- Holds and locks the ball from which a welding head hangs. Datum: the ball's centre, z up the socket's axis.
- Ball 40 in diameter, stem 16 pointing down. The stem must swing 61° toward −x, 29° toward +x and 25° sideways, and turn freely.
- Clamp pieces of 39.96 diameter stand above the ball and push it down with up to 14 kN. They must go in from the top.
- The clamp's spindle crosses at z = 44 along x: 8 mm at the +x side, with a 21 × 4 thrust bearing seated at x = 26.8; 6.5 mm at the −x side, with a 13 mm washer seated at x = −24.
- The arm's mounting face is at z = 64, with M5 screws from above at (±12, ±21). The clamp pieces push up on that face, so these screws carry the 14 kN too.
- It must hold 60 N m and let go when eased. The ball runs dry.
- 150 a year.

Everything but the slot and the holes is round, so the socket is turned from tempered 42CrMo4 bar, 58 mm in diameter.

The ball sits in a cone of 12° to the axis. That multiplies the clamp's push by 1/sin 12° = 4.8 at the seat, yet is steep enough to release. The mouth narrows to 36.3 mm, so a 40 mm ball can't fall through. Above the seat a 40.04 mm bore takes ball and clamp pieces from the top.

The mouth alone allows the smaller angles. Toward −x a slot 22 mm wide, up to z = 6, lets the stem swing further, with 3 mm on each side. It cuts the ring at the seat, so the closed wall above must hold it together. How far it spreads at 14 kN is to be tested.

The 9 mm wall takes the M5 threads, 14 deep, each of which carries 3.5 kN of the clamp's push. Only 1.7 mm remains between them and the bore, and 0.7 at its chamfered mouth.

The part in CadQuery (millimetres):

```python
"""Ball socket. Its seat is a steep cone, which multiplies the clamp's force and still lets go."""

from math import cos, radians, tan
import cadquery as cq

CLEAR = {3: 3.4, 4: 4.5, 5: 5.5, 6: 6.6, 8: 9, 10: 11, 12: 13.5}
SOCKET_SEAT = 44
BALL_DROP = 108
SOCKET_D = 58
BALL_D = 40
STEM_D = 16
SOCKET_TOP = BALL_DROP - SOCKET_SEAT
SOCKET_HOLES = [(-12, -21), (-12, 21), (12, -21), (12, 21)]
KNOB_Z = 44
KNOB_SEAT = 26.8
TAIL_SEAT = -24
SEAT_ANGLE = 12


def seat(z):
    """The seat cone's diameter at height z."""
    return (BALL_D + 0.04) / cos(radians(SEAT_ANGLE)) + 2 * z * tan(radians(SEAT_ANGLE))


socket = (
    cq.Workplane("XY", origin=(0, 0, -14))
    .circle(SOCKET_D / 2)
    .extrude(SOCKET_TOP + 14)
    .faces("<Z")
    .edges()
    .fillet(9)
)

knee = -(BALL_D / 2 + 0.02) * tan(radians(SEAT_ANGLE / 2))
cavity = (
    cq.Workplane("XZ")
    .polyline(
        [
            (0, -14),
            (19, -14),
            (seat(-11) / 2, -11),
            (BALL_D / 2 + 0.02, knee),
            (BALL_D / 2 + 0.02, SOCKET_TOP - 1),
            (BALL_D / 2 + 1.02, SOCKET_TOP),
            (0, SOCKET_TOP),
        ]
    )
    .close()
    .revolve(360, (0, 0, 0), (0, 1, 0))
)

# the stem swings back into this slot
slot = (
    cq.Workplane("YZ", origin=(-SOCKET_D, 0, 0))
    .center(0, -12)
    .slot2D(36, STEM_D + 6, 90)
    .extrude(SOCKET_D)
)

socket = socket.cut(cavity).cut(slot)

socket = (
    socket.copyWorkplane(cq.Workplane("XY", origin=(0, 0, SOCKET_TOP)))
    .pushPoints(SOCKET_HOLES)
    .hole(5, 14)
)
socket = (
    socket.copyWorkplane(cq.Workplane("YZ", origin=(SOCKET_D / 2, 0, 0)))
    .pushPoints([(0, KNOB_Z)])
    .cboreHole(8.2, 21.5, SOCKET_D / 2 - KNOB_SEAT, 12)
)
socket = (
    socket.copyWorkplane(cq.Workplane("ZY", origin=(-SOCKET_D / 2, 0, 0)))
    .pushPoints([(KNOB_Z, 0)])
    .cboreHole(CLEAR[6], 14, SOCKET_D / 2 + TAIL_SEAT, 12)
)

result = socket
```
